- Lifts loose M3 x 10 screws inside a turning wheel and spills them onto a tray above the wheel's axis. Eight vanes, evenly spaced, turn at 8.75 rpm.
- Datum is the wheel's level axis. The rim's inner face is at radius 73.5 mm. A 3 mm disc, which may be slotted, closes the rear. A flat lip stands 35.5 mm ahead of the disc, with a bore of radius 60 mm. All three are 304 sheet.
- No vane may show inside the lip's bore, where the fixed hopper mouth lies.
- The tray reaches 27 mm to each side of the axis. Screws must stay on the vane until its inner edge is over the tray.
- In a jam, the wheel's peak torque of 7 N m can fall on one vane.
- Dry and free of oil; screws rub on it all day.
- 3,200 a year.

The vane has to carry screws up, let go over the tray and stay hidden behind the lip.

- **Material:** 304 sheet, laser-cut and tumbled. It welds to the rim and disc, and has no coat for screws to rub off.
- **Lean:** it is set 45 degrees to the radius, inner edge leading, so it makes a pocket with the rim. It comes level 45 degrees above the axis, and its edge is over the tray 7 degrees later. Dry steel starts to slide at about 10 degrees.
- **Length:** 18.5 mm puts the inner edge just outside radius 60 mm.
- **Width:** 35.5 mm fills the space from disc to lip, so no screw slips past an end.
- **Thickness:** 2 mm. A jam pushing square on the vane's edge acts 33.5 mm from the axis: 7 / 0.0335 = 209 N, so 209 x 18.5 / (35.5 x 2²/6) = 163 MPa, below the yield of about 210.
- **Tab:** 8 mm wide and 3 mm long, it drops into a slot in the disc and sets place and angle for welding. It is centred, so the vane fits either way round.

The part in CadQuery (millimetres):

```python
"""Vane. The origin is not on the wheel's axis: x = 0 is the end at the rim, and x runs to the inner edge.
z = 0 is the disc's front face, and z runs to the lip, parallel to the axis. Screws lie on the face y = 0."""

import cadquery as cq

SHEET = 1.5  # thickness of the wheel's lip
WHEEL_DEPTH = 40
DISC_T = 3
RIM_W = WHEEL_DEPTH - DISC_T - SHEET
VANE_L = 18.5
VANE_T = 2
VANE_TAB = 8


vane = (
    cq.Workplane("XY")
    .box(VANE_L, VANE_T, RIM_W, centered=False)
    .union(
        cq.Workplane("XY", origin=((VANE_L - VANE_TAB) / 2, 0, -DISC_T))
        .box(VANE_TAB, VANE_T, DISC_T, centered=False)
    )
)

result = vane
```
